A walking robot carries its 110 g battery between the hips, and needs 300 trays a year on which the pack stands and from which it slides out aft without tools. Measured from the midpoint between the hip axes (x sideways, y aft, z up), the pack is 46.4 mm wide, 34 mm deep and 30 mm high, centred, with its bottom at z −8.5; a 10 × 1 mm strap runs fore and aft round both pack and tray. In front is the chest frame's inner face at y −19.7, with countersunk M2 clearance holes at x ±11, z −3.5; behind is a 1.5 mm plate from y 19.7 to 21.2, whose window has its lower edge at z −10, and the hip servos leave x ±24 free while the robot falls now and then.

The pack needs a floor with support at both ends and nothing across its way out. That gives an L of 1.5 mm 5052-H32 sheet, laser cut and folded once.

The floor fills the space between the pack at z −8.5 and the window edge at z −10. It runs back to y 21.2, so it rests on the rear plate's full thickness and needs no screw there. There is no rear lip, because the pack has to slide over that edge; the strap alone holds it in a fall.

At the front the fold rises to z 0. An 11 mm wide notch for the strap splits it into two tabs, each 11.5 mm wide with a tapped M2 hole. A matching notch at the rear lets the strap pass ahead of the plate. Both notches reach in to 15.5 mm from the middle, so the strap wraps the pack closely.

The tray is 34 mm wide, and the pack overhangs it by 6.2 mm on each side.

CAD program (build123d, mm):

```python
"""Battery tray."""

from functools import cache
from build123d import *

T = 1.5
M2 = 2
INNER = 19.7  # from the middle to the chest frame's inner face, and to the rear plate's
OUTER = INNER + T
CELL_D = 17
PACK_H = 30
PACK_Z = -8.5
PACK_W = 2 * CELL_D
STRAP_W = 10
TRAY_HALF, TRAY_HIGH, TRAY_SCREW = 17, 0, (11, -3.5)  # its front tabs are screwed to the chest frame, and its rear end lies on the lower edge of the rear plate's window


def level(z):
    return Plane.XY.offset(z)


def front(y):
    """The plane at y with x and z as its axes; it faces -y."""
    return Plane.XZ.offset(-y)


def folded(plane, *line, t=T):
    """The section of a folded sheet, from the corners of its middle line."""
    points = [Vector(*p) for p in line]
    ways = [(b - a).normalized() for a, b in zip(points, points[1:])]
    normals = [Vector(-w.Y, w.X) for w in ways]
    mitres = [normals[0], *[(a + b) / (1 + a.dot(b)) for a, b in zip(normals, normals[1:])], normals[-1]]
    sides = [[p + m * side * t / 2 for p, m in zip(points, mitres)] for side in (1, -1)]
    with BuildSketch(plane) as section:
        Polygon(*sides[1], *sides[0][::-1], align=None)
        for left, right, a, b in zip(sides[0][1:], sides[1][1:], ways, ways[1:]):
            inside, outside = (left, right) if a.cross(b).Z > 0 else (right, left)
            fillet(section.vertices().sort_by_distance(inside)[0], t)
            fillet(section.vertices().sort_by_distance(outside)[0], 2 * t)
    return section.sketch


def holes(plane, spots):
    """Circles, each as x, y, diameter."""
    with BuildSketch(plane) as shape:
        for x, y, d in spots:
            with Locations((x, y)):
                Circle(d / 2)
    return shape.sketch


def pairs(d, *spots):
    return [(side * x, z, d) for x, z in spots for side in (1, -1)]


@cache
def make_battery_tray():
    side, floor = INNER - T / 2, PACK_Z - T / 2
    with BuildPart() as tray:
        extrude(folded(Plane.YZ, (-side, TRAY_HIGH), (-side, floor), (OUTER, floor)), TRAY_HALF, both=True)
        with BuildSketch(level(PACK_Z - T)):  # notches for the strap
            with GridLocations(0, 2 * OUTER, 1, 2):
                RectangleRounded(STRAP_W + 1, 2 * (OUTER - PACK_W / 2 + T), 0.5)
        extrude(amount=PACK_H, mode=Mode.SUBTRACT)
        extrude(holes(front(-INNER), pairs(M2, TRAY_SCREW)), -T, mode=Mode.SUBTRACT)
    return tray.part


result = make_battery_tray()
```
